We need the fixed axle that an instrument lid of 1.6 kg turns on, through 95 degrees. Positions are from the middle of the hinge, the same on both sides:

- posts at 49.5 mm, bored 3.2 mm, each with a screw that clamps the axle
- lid lugs at 58.2 mm, bored 3.0 mm, and at 77.3 mm, bored 3.5 mm
- a collar from 60.4 to 75.1 mm, bored 3.0 mm
- a bronze friction brake from 84 to 100 mm, bored 2.9 mm, which must grip over its whole length

Each brake jaw presses with about 1,600 N, and each brake drags with about 560 N mm whenever the lid moves. The axle goes in last, from one side, through all ten bores, and nobody can see them line up. The lid's side walls stand 207 mm apart inside. Expect wiping with 70% ethanol. We build 1,500 hinges a year, with one axle in each.

The brakes decide most of this part. Their jaws rub on it at every opening, with 1,600 / (2.9 x 16) = 34 MPa, so I want a surface much harder than bronze that also stands ethanol: stainless 420, turned, hardened and then ground.

The diameter is 2.9 mm over the whole working length. Grinding matters because any play in the brake bores has to be closed by the jaws before they grip. The inner lugs and the collars keep 0.1 mm of play, so the rod slides through them.

Between brake and post the rod carries one brake's torque: 16 x 560 / (π x 2.9³) = 117 MPa, which is low for hardened steel.

Both ends taper to 1 mm over the last 2 mm. Such a tip finds a 2.9 mm bore that lies up to 0.95 mm off, and either end can go first. At 204 mm long, the full diameter reaches exactly to the outer ends of the brakes, and 1.5 mm stays free at each side wall.

The model, in OpenSCAD:

```openscad
// Hinge rod.

$fn = 96;

ROD_D = 3;
ROD_L = 204;
ROD_PLAY = 0.1;
ROD_POINT = [1, 2];  // tip and length; it finds the holes
ROD = ROD_D - ROD_PLAY;

half = [
    [0, ROD_L / 2],
    [ROD_POINT[0] / 2, ROD_L / 2],
    [ROD / 2, ROD_L / 2 - ROD_POINT[1]]
];

rotate_extrude()
    polygon(concat(half, [for (i = [len(half) - 1 : -1 : 0]) [half[i][0], -half[i][1]]]));
```
